A small DC motor drives a nylon worm wheel in a greased gearbox; design the worm. Distances are from the motor's face, along its shaft. The shaft is 2.3 mm thick and 12 mm long, with a flat 0.9 mm from its axis over the last 9 mm; a boss on the face is 2 mm high. The wheel has 36 right-hand teeth of module 0.6 and moves one tooth a turn. Its axis crosses 16.4 mm from the face, 14.3 mm to the side. A 684 ball bearing (4 x 9 x 4 mm) sits from 24.4 to 28.4 mm and must take the thrust both ways. The worm runs at 8,300 rpm. Peak torque on the wheel is 0.3 N m, which pushes the worm along its axis with 28 N. The wheel must not drive the motor when power fails.

The centre distance leaves a pitch diameter of 7 mm. With one start of module 0.6 the lead angle is only 4.9 degrees. Friction in the thread then holds the wheel if its coefficient is above 0.08 (tan 4.9° x cos 20°). In warm grease a running worm has only about 0.05, so the thread alone does not stop it: at the peak torque the motor's drag must add about 3 mN m, until the higher friction at rest takes over. This hold is to be tested with warm grease and the wheel loaded. Brass runs well on nylon and cuts fast, so the worm is turned from bar. Bore, thread and journal come from one chucking and therefore run true to each other.

The thread is 12 mm long and centred on the wheel. Behind it a hub of 7 mm takes an M2 set screw on the shaft's flat. The hub begins 2.9 mm from the motor's face, clear of its boss.

The tip is a journal 4.008 mm thick, a light press in the bearing, whose inner ring stops against a 5.2 mm neck. The neck passes thrust toward the tip into the bearing; the other way the press fit has to hold the 28 N, which is to be tested. The 2.32 mm bore runs right through and leaves a wall of 0.84 mm in the journal.

The part in build123d (millimetres):

```python
"""Worm. One start, right hand; z = 0 is the end toward the motor"""

import math
from build123d import *

DRAFT = 0.6  # degrees; nothing on this turned part is drafted
LEAD_IN = 0.3  # chamfer at the journal's end
ON_BASE = (Align.CENTER, Align.CENTER, Align.MIN)
WORM_M = 0.6
WORM_PITCH_D = 7
WORM_LEAD = math.pi * WORM_M
WORM_L, WORM_HUB_L, WORM_HUB_D, WORM_NECK_L, WORM_NECK_D, WORM_BORE, WORM_FROM = 25.5, 4.5, 7, 3, 5.2, 2.32, 13.5
WORM_THREAD_END = 19.5
STEADY_BORE = 4
STEADY_W = 4
STEADY_FIT = 0.008
SET_SCREW_D = 2
WORM_TIP_D, WORM_ROOT_D, WORM_ROOT_W = WORM_PITCH_D + 2 * WORM_M, WORM_PITCH_D - 2.5 * WORM_M, 0.45


def level(z):
    return Plane.XY.offset(z)


def drafted(amount, outline=None, lean=DRAFT, mode=Mode.ADD):
    """Extrudes a sketch along z, its sides leaning in from the sketch's plane."""
    leaning = []
    for block in extrude(outline, amount, dir=(0, 0, 1), mode=Mode.PRIVATE).solids():
        box = block.bounding_box()
        foot = Plane((0, 0, box.min.Z if amount > 0 else box.max.Z), z_dir=(0, 0, math.copysign(1, amount)))
        leaning.append(block.draft([f for f in block.faces() if abs(f.normal_at().Z) < 0.5], foot, lean))
    return add(leaning, mode=mode)


def circles(places, d, z):
    with BuildSketch(level(z)) as sketch:
        with Locations(*places):
            Circle(d / 2)
    return sketch.sketch


def holes(places, d, start, end, lead_in=0, lean=0):
    if lean:
        drafted(end - start, circles(places, d, start), lean, Mode.SUBTRACT)
    else:
        extrude(circles(places, d, start), end - start, dir=(0, 0, 1), mode=Mode.SUBTRACT)
    if lead_in:
        drafted(math.copysign(lead_in + 0.1, end - start), circles(places, d + 2 * lead_in, start), 45, Mode.SUBTRACT)


def turned(*points, mode=Mode.ADD):
    """Revolves an outline of (radius, z) about z."""
    with BuildSketch(Plane.XZ) as section:
        Polygon(*points, align=None)
    return revolve(section.sketch, Axis.Z, mode=mode)


tip, root, neck, start = WORM_TIP_D / 2, WORM_ROOT_D / 2, WORM_NECK_D / 2, WORM_HUB_L + WORM_NECK_L
journal = (STEADY_BORE + STEADY_FIT) / 2
mouth = WORM_ROOT_W / 2 + (tip + 0.2 - root) * math.tan(math.radians(20))
with BuildPart() as turn:
    with BuildSketch(Plane.XZ):
        Polygon((root, -WORM_ROOT_W / 2), (tip + 0.2, -mouth), (tip + 0.2, mouth), (root, WORM_ROOT_W / 2), align=None)
    sweep(path=Edge.make_helix(WORM_LEAD, WORM_LEAD, root), is_frenet=True)
with BuildPart() as worm:
    turned((0, WORM_HUB_L), (neck, WORM_HUB_L), (neck, start), (tip, start), (tip, WORM_THREAD_END - 0.5), (tip - 0.5, WORM_THREAD_END), (neck, WORM_THREAD_END),
           (neck, WORM_L - STEADY_W), (journal, WORM_L - STEADY_W), (journal, WORM_L - LEAD_IN), (journal - LEAD_IN, WORM_L), (0, WORM_L))
    for k in range(-4, 4):
        with Locations((0, 0, WORM_FROM + k * WORM_LEAD)):
            add(turn.part, mode=Mode.SUBTRACT)
    Cylinder(WORM_HUB_D / 2, WORM_HUB_L, align=ON_BASE)
    holes([(0, 0)], WORM_BORE, 0, WORM_L)
    with Locations(Location((0, 0, WORM_HUB_L / 2), (0, 90, 0))):  # M2 for the set screw
        Cylinder(SET_SCREW_D / 2, WORM_HUB_D, align=ON_BASE, mode=Mode.SUBTRACT)

result = worm.part
```
